Solder wire reaches a soldering iron's tip through a thin nozzle, and this piece joins the nozzle's swivel to the one on the iron so that a setter can aim it. Measured from the tip's point, the upper swivel's axis is 17 mm ahead and 38 mm up, and the lower one's is 40.1 mm ahead and 29.1 mm up. Both swivels are 8 mm in diameter with an M3 thread in the end face, and the two end faces lie in one upright plane, 10 mm to the side of the nozzle's axis. Each joint must turn when loosened and hold when tight. A jammed wire can push the nozzle with at most 40 N, acting 20.6 mm from the upper swivel's axis. Two go into each machine: 400 a year.

Two parallel pivots in one plane need only a flat bar. The centre distance follows from the swivels' places: √(23.1² + 8.9²) = 24.8 mm.

I cut it by laser from 3 mm 6061-T6, with both holes in the same cut, so no machining follows. The ends are round, 9 mm wide, and cover the 8 mm swivels fully, so the clamped face is the same at any angle. Holes of 3.2 mm keep the play on an M3 screw small. An M3 x 8 passes the link and holds 5 mm in the swivel.

A jam gives 40 x 20.6 = 824 N mm. Across the hole the section modulus is about 38.7 mm³, so the stress is 21 MPa. The nozzle also runs 10 + 1.5 = 11.5 mm to the side of the bar's middle, so the jam bends and twists the bar sideways with up to 40 x 11.5 = 460 N mm. Taken wholly as bending, on the 5.8 x 3²/6 = 8.7 mm³ that the bar has that way, this adds 53 MPa. The sum, 74 MPa, is still well below the yield of 6061-T6, about 240 MPa. The upper joint must hold the 824 N mm by friction. Tightened to 1 N m, an M3 screw clamps with about 1,670 N. At a friction of 0.15, on mean radii of 2.7 mm at the swivel and 2.2 mm under the head, that holds 0.15 x 1,670 x 4.9 = about 1,200 N mm, so the nozzle keeps its aim in a jam. Only a push of about 60 N would turn it aside, and the joint then slips before the bar bends.

The part in FreeCAD (millimetres):

```python
"""Nozzle link, lying flat: the origin is on the upper swivel's axis, at its end face, and x runs to the lower swivel.
The swivels' places below count from a point on the iron's axis, 137 above the tip's point, with y backward and z up."""

import math
import FreeCAD as App
import Part
from FreeCAD import Vector

TIP_Z = -137
NOZZLE_ROD_Y = -17
SWIVEL_Z = -99
NOZZLE_LINK_T = 3
NOZZLE_RISE = 35
NOZZLE_GAP = 7
NOZZLE_GRIP = 42
LOW_SWIVEL = (-(NOZZLE_GAP + NOZZLE_GRIP) * math.cos(math.radians(NOZZLE_RISE)), TIP_Z + 1 + (NOZZLE_GAP + NOZZLE_GRIP) * math.sin(math.radians(NOZZLE_RISE)))
NOZZLE_LINK_L = math.dist(LOW_SWIVEL, (NOZZLE_ROD_Y, SWIVEL_Z))


def slot(length, width, depth):
    """A slot-shaped plate on z = 0, with its end centres at the origin and at x = length."""
    r = width / 2
    outline = [
        Part.LineSegment(Vector(0, -r, 0), Vector(length, -r, 0)),
        Part.Arc(Vector(length, -r, 0), Vector(length + r, 0, 0), Vector(length, r, 0)),
        Part.LineSegment(Vector(length, r, 0), Vector(0, r, 0)),
        Part.Arc(Vector(0, r, 0), Vector(-r, 0, 0), Vector(0, -r, 0)),
    ]
    wire = Part.Wire([g.toShape() for g in outline])
    return Part.Face(wire).extrude(Vector(0, 0, depth))


link = slot(NOZZLE_LINK_L, 9, NOZZLE_LINK_T)
for x in (0, NOZZLE_LINK_L):
    link = link.cut(Part.makeCylinder(3.2 / 2, NOZZLE_LINK_T, Vector(x, 0, 0)))

result = link
Part.show(result)
```
